This plate carries a truck's whole drive and steering unit, and drops onto the chassis deck with it. Datum: the steering axis and the deck's top; x rearward.

- Deck: 304 opening, and a 68 hole round each pinion; M12 threads at x −90, −5, 80 and 8 mm dowels at x −48, all at y ±185. Props begin at y ±227. Keep x 150 to 190, y ±42 open for a hose.
- Below: slewing ring, 195.94 outside, six M8 on 170 from 30°. Its 100-tooth gear, module 2.5, meshes with two 20-tooth pinions.
- Above: motor on the axis, pilot 110, four M8 on 145 at 45°. Steering reducer at −45°, pilot 60, M6 on a 64 square. Encoder at +45°, pilot 36, M4 on a 48 square. Both squares are turned 45°.
- At radius 140: M16 stops at ±70°, M12 switches at ±85°.
- Wheel load 7 kN when braking.
- 300 a year.

Gear mesh decides how this plate is made. Both pinions need a centre distance of 2.5 × (100 + 20) / 2 = 150 mm from the ring. The laser cuts the outline and roughs the three pilots in 20 mm S355. The other holes are drilled, since the small ones, down to 3.3 for M4, are beyond a laser at this thickness. The three pilots and the ring's recess are then milled in one set-up, so no second clamping shifts the centres.

The recess is 196 across and 2 deep, and centres the ring from below. Lead-ins of 0.5 help the ring and the three flanges in.

For strength I take a beam between the bolt rows: 7 kN × 370 / 4 = 648 Nm. Across the motor's hole, 180 mm of width remains, 18 thick at the recess. That gives 67 MPa against a yield of 345 at this thickness.

The rear edge steps in to x 150 beside the hose opening. The dowel holes are 8.1, so the unit drops on and returns to its place after service. Four plain 9 mm holes hold the plate on the mill.

The model, in FreeCAD:

```python
"""Drive plate."""

import math
import FreeCAD as App
import Part
from FreeCAD import Vector

SIDES = (-1, 1)  # the signs of y for mirrored holes
CLEAR = {3: 3.4, 4: 4.5, 5: 5.5, 6: 6.6, 8: 9, 10: 11, 12: 13.5, 16: 17.5}  # clearance holes, ISO 273 medium
LEAD_IN, DOWEL_PLAY = 0.5, 0.1  # the chamfer of seats and spigots; a dowel's play in the piece that is put on it
HOSE_WAY_X, HOSE_WAY_W = (150, 190), 84  # open through drive plate and drive deck; a hose end, 26 by 74 over nut and ferrule, passes upright
MODULE = 2.5
RING_TEETH = 100
PINION_TEETH = 20
PINION_R, PINION_ANGLE = MODULE * (RING_TEETH + PINION_TEETH) / 2, -45
DRIVE_T, DRIVE_BOLTS = 20, [(x, s * 185) for s in SIDES for x in (-90, -5, 80)]
DRIVE_DOWEL, DRIVE_DOWELS = (8, 30), [(-48, s * 185) for s in SIDES]
TOOLING_HOLES = [(x, s * y) for s in SIDES for x, y in ((-95, 140), (40, 175))]  # hold the drive plate on the mill
RING_PCD = 170
RACE_D, RACE_SINK = 196, 2  # the slewing ring is centred in a recess under the drive plate
MOTOR_PILOT = 110
MOTOR_PCD = 145
REDUCER_PILOT, REDUCER_HOLES, TACHO_PILOT, TACHO_HOLES = 60, 64, 36, 48
LIMIT_R = 140
LIMIT_ANGLE = 85
STOP_ANGLE = 70


def outline(*corners):
    """A face through corners (x, y, radius)."""
    points, arcs, edges = [Vector(x, y, 0) for x, y, radius in corners], [], []
    for k, (here, corner) in enumerate(zip(points, corners)):
        back, on = (points[k - 1] - here).normalize(), (points[(k + 1) % len(points)] - here).normalize()
        radius, half = corner[2], back.getAngle(on) / 2
        reach = radius / math.tan(half)
        middle = here + (back + on).normalize() * (radius / math.sin(half) - radius)
        arcs.append((here + back * reach, middle, here + on * reach))
    for k, arc in enumerate(arcs):
        edges.append(Part.LineSegment(arcs[k - 1][2], arc[0]).toShape())
        edges.append(Part.Arc(*arc).toShape())
    return Part.Face(Part.Wire(edges))


def both(*corners):
    """Corners of one half, followed by their mirror image."""
    return [*corners, *((x, -y, radius) for x, y, radius in reversed(corners))]


def polar(radius, *angles, at=(0, 0)):
    return [(at[0] + radius * math.cos(math.radians(a)), at[1] + radius * math.sin(math.radians(a))) for a in angles]


def rod(d, z0, z1, places=((0, 0),)):
    return [Part.makeCylinder(d / 2, z1 - z0, Vector(x, y, z0)) for x, y in places]


def lead_ins(shape, z, *diameters):
    """Chamfers the round edges at height z that have one of the diameters."""
    edges = [e for e in shape.Edges
             if isinstance(e.Curve, Part.Circle) and e.isClosed()
             and abs(e.CenterOfMass.z - z) < 1e-4 and round(2 * e.Curve.Radius, 2) in diameters]
    return shape.makeChamfer(LEAD_IN, edges)


DRIVE_PINION_AT, TACHO_AT = polar(PINION_R, PINION_ANGLE, -PINION_ANGLE)
RING_SCREWS, MOTOR_SCREWS = polar(RING_PCD / 2, *range(30, 360, 60)), polar(MOTOR_PCD / 2, *range(45, 360, 90))
REDUCER_SCREWS = polar(REDUCER_HOLES / math.sqrt(2), *range(0, 360, 90), at=DRIVE_PINION_AT)
TACHO_SCREWS = polar(TACHO_HOLES / math.sqrt(2), *range(0, 360, 90), at=TACHO_AT)
STEER_STOPS, STEER_LIMITS = polar(LIMIT_R, -STOP_ANGLE, STOP_ANGLE), polar(LIMIT_R, -LIMIT_ANGLE, LIMIT_ANGLE)


def plate(t, face, *drilled):
    """A flat piece: its outline, and its holes as (diameter, places)."""
    drills = []
    for d, places in drilled:
        drills += rod(d, -1, t + 1, places)
    return face.extrude(Vector(0, 0, t)).cut(drills)


def drive_blank():
    edge = outline(*both((HOSE_WAY_X[0], HOSE_WAY_W / 2, 10), (162, HOSE_WAY_W / 2 + 12, 10), (162, 150, 10), (110, 205, 10), (-112, 205, 10), (-140, 90, 30)))
    return plate(DRIVE_T, edge, (MOTOR_PILOT, [(0, 0)]), (REDUCER_PILOT, [DRIVE_PINION_AT]), (TACHO_PILOT, [TACHO_AT]),
                 (CLEAR[12], DRIVE_BOLTS), (CLEAR[8], RING_SCREWS + TOOLING_HOLES), (8, MOTOR_SCREWS), (6, REDUCER_SCREWS), (4, TACHO_SCREWS), (12, STEER_LIMITS), (16, STEER_STOPS),
                 (DRIVE_DOWEL[0] + DOWEL_PLAY, DRIVE_DOWELS))


part = drive_blank()
part = part.cut(rod(RACE_D, -1, RACE_SINK))
part = lead_ins(part, 0, RACE_D)
part = lead_ins(part, DRIVE_T, MOTOR_PILOT, REDUCER_PILOT, TACHO_PILOT)

result = part
Part.show(result)
```
